The weather housing of a motorised camera head is split at a level seam, and this part has to keep dust and splashing water (IP54) out of it. In plan, from the head's centre, the housing is a 190 mm circle cut off at 72 mm to each side, with 14 mm corner radii; the mating edges are 3 mm wide, the seam stays 2 mm open when screwed shut, and an upright lip begins 3.4 mm inside the outline. Four screws close the housing, which is opened now and then for service. Forty are needed a year.

Printed housings are never quite flat, and four screws don't press evenly, so the seal has to be soft and follow the edge by itself. I take soft closed-cell EPDM foam 3 mm thick; open cells, pressed so lightly, would soak up water and let it through. Pressed to the 2 mm seam it gives up a third, which leaves enough to fill a wavy edge and still recovers when the housing is opened.

The strip is 3 mm wide and set in by 0.2 mm from the outline, so it doesn't show outside. Its inner edge then lies 3.2 mm in, just clear of the lip, which keeps it from sliding inward.

It is cut as one closed ring. A strip with a butt joint would be easier to nest on the sheet, but the joint is where water would enter. The outline is symmetrical, so the ring fits either way up and either way round.

CAD program (FreeCAD, mm):

```python
"""Shell gasket."""

import math

import FreeCAD as App
import Part
from FreeCAD import Vector

WALL = 3  # printed shells
WIDE_GASKET = 2
SQUEEZE = 1.5
HEAD_D = 190
HEAD_W = 144


def head_plan(inset=0):
    radius = HEAD_D / 2 - inset
    x = HEAD_W / 2 - inset
    corner = 14 - inset

    # centre of the corner arc, tangent to the straight side and the big circle
    cx = x - corner
    cy = math.sqrt((radius - corner) ** 2 - cx**2)
    angle = math.atan2(cy, cx)
    mx = cx + corner * math.cos(angle / 2)
    my = cy + corner * math.sin(angle / 2)
    tx = radius * math.cos(angle)
    ty = radius * math.sin(angle)

    outline = [
        Part.LineSegment(Vector(x, -cy, 0), Vector(x, cy, 0)),
        Part.Arc(Vector(x, cy, 0), Vector(mx, my, 0), Vector(tx, ty, 0)),
        Part.Arc(Vector(tx, ty, 0), Vector(0, radius, 0), Vector(-tx, ty, 0)),
        Part.Arc(Vector(-tx, ty, 0), Vector(-mx, my, 0), Vector(-x, cy, 0)),
        Part.LineSegment(Vector(-x, cy, 0), Vector(-x, -cy, 0)),
        Part.Arc(Vector(-x, -cy, 0), Vector(-mx, -my, 0), Vector(-tx, -ty, 0)),
        Part.Arc(Vector(-tx, -ty, 0), Vector(0, -radius, 0), Vector(tx, -ty, 0)),
        Part.Arc(Vector(tx, -ty, 0), Vector(mx, -my, 0), Vector(x, -cy, 0)),
    ]
    return Part.Face(Part.Wire([curve.toShape() for curve in outline]))


thickness = Vector(0, 0, SQUEEZE * WIDE_GASKET)
gasket = head_plan(0.2).extrude(thickness)
gasket = gasket.cut(head_plan(WALL + 0.2).extrude(thickness))

result = gasket
Part.show(result)
```
